A small gearmotor is bolted behind a plate and drives a printed plastic gear in front of it; this hub joins the two. Taking the plate's outer face as zero, the motor's 3 mm shaft, 2.5 mm over its flat, reaches out to 8.0 mm. The gear has an 8.0 mm bore and must sit from 7.0 to 12.6 mm. Two screw heads stand 1.3 mm off the plate, 4.5 mm to each side of the shaft. The hub has to pass the stall torque of 0.24 N m in either direction, and it must come off the shaft again with a hex key. Build rate: 200 a year.

The shaft ends only 1 mm inside the gear, so the grip on it must come before the gear. I put a 10 mm collar there, 5.4 mm long, starting 1.6 mm from the plate and so 0.3 mm clear of the screw heads. A radial M3 hole takes a set screw onto the flat. From the flat to the collar's surface is exactly 4 mm, so a 4 mm screw ends flush.

Beyond the collar an 8.04 mm journal, 5.6 mm long, is knurled and pressed into the gear, with the collar as its stop. At stall the knurl carries 0.24 N m / 4 mm = 60 N, spread round the bore, which plastic can bear; a set screw straight into the plastic would strip.

Brass turns, knurls and taps easily. The outside and the reamed bore are cut in one chucking, so the gear runs true.

CAD program (build123d, mm):

```python
"""Motor hub. z = 0 is the collar's free end, 1.6 mm from the plate's outer face, and z points away from the motor."""

from build123d import *

def polar(length, angle):
    return Vector(length, 0).rotate(Axis.Z, angle)


M3 = 3
M3_CLEAR = 3.2
EDGE = 0.3  # chamfers of the collar's free end, and length of the journal's lead-in
TAPER = 0.08  # a step ends in a lead-in of 15 degrees
BUSH_MOUTH = 0.2  # chamfer of the bore at the journal's end
PLASTIC_TIGHT = 0.04
INSERT_SEAT_D = 8  # bore of the gear
CHEEK_D = 17
MOTOR_SHAFT_D = 3
MOTOR_GEAR_W = 5.6  # width of the gear, and so the journal's length
MOTOR_HUB_D, MOTOR_HUB_L = 10, 5.4
MOTOR_HUB = [(MOTOR_HUB_D, MOTOR_HUB_L), (INSERT_SEAT_D + PLASTIC_TIGHT, MOTOR_GEAR_W)]


def shape(points, mode=Mode.ADD):
    points = [Vector(p) for p in points]
    clockwise = sum(a.cross(b).Z for a, b in zip(points, points[1:] + points[:1])) < 0
    Polygon(*(points[::-1] if clockwise else points), align=None, mode=mode)


def turned(profile):
    """Revolves a profile of (radius, z) about z."""
    with BuildSketch(Plane.XZ) as half:
        shape(profile)
    revolve(half.sketch, Axis.Z)


def set_screw_hole(height, angle=0, start=0):
    """A radial M3 hole in a hub."""
    with Locations(Plane(polar(start, angle) + Vector(0, 0, height), z_dir=polar(1, angle))):
        Cylinder(M3 / 2, CHEEK_D, align=(Align.CENTER, Align.CENTER, Align.MIN), mode=Mode.SUBTRACT)


def stepped(steps):
    """The outside of a bush, as (diameter, z) from the top of its flange on."""
    points, z = [steps[0]], steps[0][1]
    for diameter, length in steps[1:]:
        points += [(diameter, z), (diameter, z + length - EDGE), (diameter - 2 * TAPER, z + length)]
        z += length
    return points


def bush(steps, bore=M3_CLEAR, faced=False):
    """A faced bush has both edges of its flange's end chamfered too."""
    outside, flange_r, bore_r = [(d / 2, z) for d, z in stepped(steps)], steps[0][0] / 2, bore / 2
    length = outside[-1][1]
    back = [(bore_r, EDGE), (bore_r + EDGE, 0), (flange_r - EDGE, 0), (flange_r, EDGE)] if faced else [(bore_r, 0), (flange_r, 0)]
    with BuildPart() as piece:
        turned([*back, *outside, (bore_r + BUSH_MOUTH, length), (bore_r, length - BUSH_MOUTH)])
    return piece.part


with BuildPart() as hub:  # N20 shaft: 3, 2.5 over its flat
    add(bush(MOTOR_HUB, MOTOR_SHAFT_D, faced=True))  # its knurl is drawn smooth
    set_screw_hole(MOTOR_HUB_L / 2)

result = hub.part
```
